We need a cover for the open belt channel in a gantry's beam, so that nobody reaches in and no scrap falls in. Two cover one beam, from its middle to each end: 200 a year. Measure from the beam's middle and from the belt's centre line. The end is at 2,310. The channel's mouth reaches from 42 below the line to 40 above. The beam has M4 threads at 45, 410, 775, 1,140, 1,505, 1,870 and 2,235, in rows 48 above and below. A pulley, 184 in diameter and 76 wide, comes out through the mouth; its axis lies at 2,160 on one side and 2,200 on the other. The carriage's belt clamps pass 29 in front of the beam's face. There is no load but a knock or a leaning hand, in oily air. The gantry works inside the press line's guard, whose door stops the drives.

This is a flat guard with many holes, so it is laser-cut from 3 mm 5052 sheet and anodised. At 112 high it covers the mouth and both screw rows.

A notch 80 high, open at the end, starts 260 from the beam's end. It leaves 2 above and below the pulley and begins 29 before the point where the nearer pulley's rim comes through. The same strip therefore serves both ends, turned round.

At the pulleys the strip alone does not keep hands out. Beside the rim up to 69 by 80 stays open, and the belt runs onto the pulley in front of the strip, where it can draw a hand in. Only the press line's guard protects people there, so the drives must never run with its door open.

Scrap can get in through the same gaps, and the guard does not stop it. To keep it out, plates beside each pulley are screwed over the notch. For them the strip has four M4 studs, at 2,055 and 2,288, in the screws' rows, where the belt does not hide the nuts. They are pressed in flush from behind after anodising, and end 12 in front of the beam's face, 17 short of the clamps.

The gantry does not have these plates yet, so for now scrap can still get in. They are asked of its designer, 112 high in 2 mm sheet. Toward the beam's middle each pulley gets one 75 wide, with slots 55 long that begin 11 from the rim's side. Toward the beam's end it gets one 27 wide, with holes 6 from the rim's side. The pulley at 2,160 moves up to 15 outward as the belt is tightened, and a single plate there would leave a gap or strike the end plate. So a third, 52 wide with slots 21 long that begin 28 from the rim's side, lies under the narrow one. The slotted plates are loosened whenever the belt is tightened, and then set 3 from the rim. The belt still runs in front of them all, so they do not replace the guard.

Over more than two metres the threads will not match the holes exactly. Of the screw holes only the two at 1,140 are round and locate the strip. The others are slots 6 long, which the screw heads still cover. The strip is 2,308 long, which leaves 1 at each end.

The part in OpenSCAD (millimetres):

```openscad
// Face strip. Closes the belt channel; the notch lets the pulley out.

$fn = 96;

CLEARANCE = 4.5;  // M4

function grid(us, vs) = [for (u = us, v = vs) [u, v]];
function row(first, pitch, count) = [for (k = [0 : count - 1]) first + k * pitch];

BEAM_LEFT = -2410;
BEAM_RIGHT = 2210;  // 4,620 long
FACE_LONG = (BEAM_RIGHT - BEAM_LEFT) / 2;
FACE_HIGH = 112;
FACE_T = 3;
FACE_NOTCH = [260, 80];
NOTCH_R = 6;
FACE_HOLES = grid(row(45, 365, 7), [-48, 48]);
FACE_SLOT = 6;  // the slots lie under the screws' heads
FACE_GAP = 1;  // the room at each end of a strip
FACE_STUDS = grid([2055, 2288], [-48, 48]);  // M4 press-in studs, flush behind, for the plates beside the pulley
STUD_HOLE = 4;

module slot_overall(long, wide) {
    hull()
        for (side = [-1, 1])
            translate([side * (long - wide) / 2, 0])
                circle(d = wide);
}

// Screw holes in a long strip: those in the middle are round and locate it, the others are slots along it.
module floating(holes, size, long) {
    middle = holes[floor(len(holes) / 2)][0];
    for (p = holes)
        translate(p)
            if (p[0] == middle)
                circle(d = size);
            else
                slot_overall(long, size);
}

module notch() {
    translate([FACE_LONG, 0])
        offset(r = NOTCH_R)
            square([2 * FACE_NOTCH[0] - 2 * NOTCH_R, FACE_NOTCH[1] - 2 * NOTCH_R], center = true);
}

linear_extrude(height = FACE_T)
    difference() {
        translate([FACE_LONG / 2, 0])
            square([FACE_LONG - 2 * FACE_GAP, FACE_HIGH], center = true);
        notch();
        for (p = FACE_STUDS)
            translate(p)
                circle(d = STUD_HOLE);
        floating(FACE_HOLES, CLEARANCE, FACE_SLOT);
    }
```
